The rear shell of our robot has a service opening, and site staff will take its cover off to change the battery. Please design that cover, 200 a year, white like the shell.

Coordinates are x from the middle and z from the floor. The opening spans x = ±86 and z = 252 to 630, with 42 mm corners, in a shell that curves both ways: its outside is about 240 mm behind the robot's centre in the middle and some 30 mm less at x = ±108. M4 nuts wait behind the shell at x = ±97, z = 320, 450 and 580. Two 16 mm holes at x = ±90, z = 235 give access to other screws and must stay free. Inside, a 60 mm fan centred at z = 450 blows straight at the cover, through about 2,100 mm² of open area. Fingers shouldn't get in easily.

The cover lies on the outside of the shell and follows its curve, so it is vacuum formed from ABS with a 3 mm wall, then routed, drilled and painted. A form tool is cheap enough for 200 a year.

It spans up to 216 mm by 422, which laps the opening by about 20 mm all round. That leaves room for the six screws outside the opening and hides the cut edge. The corners have a large radius, 64 mm. This takes the two lower corners clear of the access holes by nearly 3 mm, so those screws can be reached with the cover on.

Six slots, 110 × 5 mm, stand 12 mm apart from z = 420 to 480, centred on the fan. Together they open 3,270 mm², more than the fan itself, so they don't throttle it, and 5 mm is too narrow for most fingers.

The screw holes are 4.5 mm, drilled square to the surface so that the heads sit flat.

CAD program (CadQuery, mm):

```python
"""Hatch."""

import math
import cadquery as cq

ROWS = [(80, 279, 279, 279), (150, 278, 278, 278), (215, 274, 276, 274), (330, 255, 273, 258), (420, 236, 270, 244), (500, 228, 267, 238), (600, 230, 262, 238),
        (700, 234, 252, 241), (780, 233, 231, 238), (850, 213, 188, 216), (900, 166, 141, 172), (935, 101, 85, 106), (953, 0, 0, 0)]
WALL = 3
BOND = 0.2
HATCH_FOOT_Y = 212.5
HATCH = [(108, 230, 64), (108, 652, 64)]
VENT, VENT_ZS = (110, 5), range(420, 481, 12)
CLEAR = {3: 3.4, 4: 4.5, 5: 5.5, 6: 6.6}


def pair(*points):
    return [(side * x, y) for x, y in points for side in (1, -1)]


def meridians():
    """The side, front and back outlines, on one parameter from below the hem to the crown."""
    run = [0]
    for a, b in zip(ROWS, ROWS[1:]):
        run.append(run[-1] + math.hypot(b[0] - a[0], b[1] - a[1]))
    return [cq.Edge.makeSpline([cq.Vector(r[k], r[0], 0) for r in ROWS],
                               tangents=[cq.Vector(0, run[-1], 0), cq.Vector(-run[-1] * ROWS[-2][k] / ROWS[-2][1], 0, 0)],
                               parameters=[s / run[-1] for s in run], scale=False) for k in (1, 2, 3)]


MERIDIANS = meridians()


def skin_point(t, turn):
    side, front, back = (m.positionAt(t, mode="parameter") for m in MERIDIANS)
    s = math.sin(turn)
    return cq.Vector(side.x * math.cos(turn), s * (front.x + back.x) / 2 + s * s * (back.x - front.x) / 2, side.y)


def skin_normal(t, turn, e=1e-4):
    return (skin_point(t, turn + e) - skin_point(t, turn - e)).cross(skin_point(t + e, turn) - skin_point(t - e, turn)).normalized()


def skin(inset=0, sections=30, points=24):
    """The whole body as a solid, smaller all round by the inset."""
    wires = []
    for i in range(sections):
        t = 0.988 * i / (sections - 1)
        ring = [skin_point(t, a) - skin_normal(t, a) * inset for a in (k * math.tau / points for k in range(points))]
        if i in (0, sections - 1):
            ring = [cq.Vector(p.x, p.y, ring[0].z) for p in ring]
        wires.append(cq.Wire.assembleEdges([cq.Edge.makeSpline(ring, periodic=True, parameters=list(range(points + 1)))]))
    return cq.Solid.makeLoft(wires)


def solve(rising, low, high):
    for _ in range(36):
        middle = (low + high) / 2
        low, high = (middle, high) if rising(middle) < 0 else (low, middle)
    return low


def spot(x, z, side):
    """The skin's parameters at x and z, on the front (-1) or the back (1)."""
    t = solve(lambda t: skin_point(t, 0).z - z, 0, 1)
    return t, side * math.acos(x / skin_point(t, 0).x)


HATCH_SPOTS = [spot(x, z, 1) for x, z in pair((97, 320), (97, 450), (97, 580))]
JIG_REACH = (-9, 6)


def jig_hole(at, d):
    """A drill square to the skin, reaching to both sides of the hatch's outer face."""
    low, high = JIG_REACH
    normal = skin_normal(*at)
    return cq.Solid.makeCylinder(d / 2, high - low, skin_point(*at) + normal * (WALL + low), normal)


FAR = 400

(half_width, foot_z, corner_r), (_, head_z, _) = HATCH

vents = cq.Workplane("XZ").pushPoints([(0, z) for z in VENT_ZS]).slot2D(*VENT).extrude(-FAR)

hatch = (
    cq.Workplane("XZ", origin=(0, HATCH_FOOT_Y, 0))
    .center(0, (foot_z + head_z) / 2)
    .rect(2 * half_width, head_z - foot_z)
    .extrude(HATCH_FOOT_Y - FAR)
    .edges("|Y")
    .fillet(corner_r)
    .cut(vents)
    .intersect(cq.Workplane(obj=skin(-WALL - BOND / 2)))
    .cut(cq.Workplane(obj=skin(-BOND / 2)))
)
for at in HATCH_SPOTS:
    hatch = hatch.cut(cq.Workplane(obj=jig_hole(at, CLEAR[4])))

result = hatch
```
